Lime slurry leaves a diaphragm pump at up to 4.5 bar and has to be shared out on the deck of a spraying cart. Design the block that does this; five a year.

It joins four fittings, all with male G1/4 threads 9 mm long: the hose barb from the pump, a pressure transmitter, the hose barb to the nozzles, and a bypass valve. The barbs are 17 mm across flats, the other two 19 mm. All hoses and the transmitter's cable come from above, and a spanner must reach each fitting. Flow is up to 6.8 L/min; the nozzles take 4.8 of it when they spray, and the bypass valve returns the rest.

The block stands on a 3 mm sheet deck, with room for screws and nuts. A frame rail and a mounting plate bound it fore and aft, 142 mm apart. The slurry is strongly alkaline and settles when it stands.

Everything comes from above, so I put four G1/4 ports in a row along the top and join them with one 8 mm gallery. At 6.8 L/min the slurry moves through it at 2.3 m/s, fast enough to carry lime along. While the nozzles spray, only 2 L/min goes on past their port, at 0.7 m/s; when they shut, the pump's whole flow goes that way and sweeps it.

The ports are 26, 26 and 28 mm apart. The widest neighbours need 21 mm between centres, corner to corner, which leaves about 5 mm. That takes the wall of a ring spanner, put on from above with the hose off or the cable unplugged, but not an open jaw. Each is tapped 11 mm deep for the 9 mm threads, and its tapping drill breaks into the gallery, whose axis is 12 mm above the base.

The gallery is drilled from one end and stops 4 mm past the last port's axis. Its mouth is tapped G1/4 for a plug. Nothing flows between the plug and the first port, so lime settles there: flush the block with water before it stands. The plug is 13 mm long and the rail only 12 mm from the block, so the block must come off the deck before the plug can be drawn for cleaning. Two 4.5 mm holes pass right through, clear of the ports, for long screws into the deck.

Acetal copolymer (POM-C) stands alkali and takes a clean thread; the homopolymer doesn't stand it, so the bar must be ordered as copolymer. A sawn piece of bar, 44 x 120 x 30 mm, needs only drilling and tapping, and the thinnest wall round the slurry, 5.4 mm under the plug's thread, is plenty at 4.5 bar.

CAD program (build123d, mm):

```python
"""Manifold."""

from collections import namedtuple
from build123d import *

G14, G14_PITCH, G14_L = 13.16, 1.337, 9  # pipe thread G1/4; its PTFE tape is left out
MANIFOLD = (44, 120, 30)
MANIFOLD_PORTS = (-36, -10, 16, 44)
MANIFOLD_SCREWS = [(-16, -49), (16, 30)]
PITCH = {3: 0.5, 4: 0.7, 5: 0.8, 6: 1, 8: 1.25}
CLEAR = {3: 3.4, 4: 4.5, 5: 5.5, 6: 6.6, 8: 9}
Y = Vector(0, 1, 0)
Z = Vector(0, 0, 1)
ON_BASE = (Align.CENTER, Align.CENTER, Align.MIN)
CUT = Mode.SUBTRACT
Drilled = namedtuple("Drilled", "kind d at along depth blind pitch", defaults=(False, None))


def barrel(d, start, along, length, mode=Mode.ADD):
    with Locations(Plane(start, z_dir=along)):
        Cylinder(d / 2, length, align=ON_BASE, mode=mode)


def turned(profile, start=(0, 0, 0), along=Z, mode=Mode.ADD):
    """Revolves a profile of (radius, height) about the line from start."""
    with BuildSketch(Plane(start, x_dir=Plane(start, z_dir=along).x_dir, z_dir=-Plane(start, z_dir=along).y_dir)) as outline:
        Polygon(*profile, align=None)
    revolve(outline.sketch, Axis(start, along), mode=mode)


def core_size(hole):
    """Tap drill and its depth."""
    pitch = hole.pitch or PITCH[hole.d]
    return round((hole.d - pitch) * 20) / 20, hole.depth + 3 * pitch


def drill(holes):
    for hole in holes:
        if not hole.blind:
            barrel(hole.d, hole.at, hole.along, hole.depth, CUT)
            continue
        core, deep = core_size(hole) if hole.kind == "tap" else (hole.d, hole.depth)
        thread = [(hole.d / 2, hole.depth), (core / 2, hole.depth)] * (hole.kind == "tap")
        turned([(0, 0), (hole.d / 2, 0), *thread, (core / 2, deep), (0, deep + 0.3 * core)], hole.at, hole.along, CUT)


def through(kind, d, points, thickness, pitch=None):
    return [Drilled(kind, d, (x, y, thickness), -Z, thickness, False, pitch) for x, y in points]


GALLERY_Z = 12
MANIFOLD_HOLES = [
    Drilled("drill", 8, (0, -MANIFOLD[1] / 2, GALLERY_Z), Y, MANIFOLD[1] / 2 + MANIFOLD_PORTS[-1] + 4, True),
    Drilled("tap", G14, (0, -MANIFOLD[1] / 2, GALLERY_Z), Y, G14_L + 2, True, G14_PITCH),
    *[Drilled("tap", G14, (0, y, MANIFOLD[2]), -Z, G14_L + 2, True, G14_PITCH) for y in MANIFOLD_PORTS],
    *through("drill", CLEAR[4], MANIFOLD_SCREWS, MANIFOLD[2]),
]

with BuildPart() as manifold:
    Box(*MANIFOLD, align=ON_BASE)
    drill(MANIFOLD_HOLES)

result = manifold.part
```
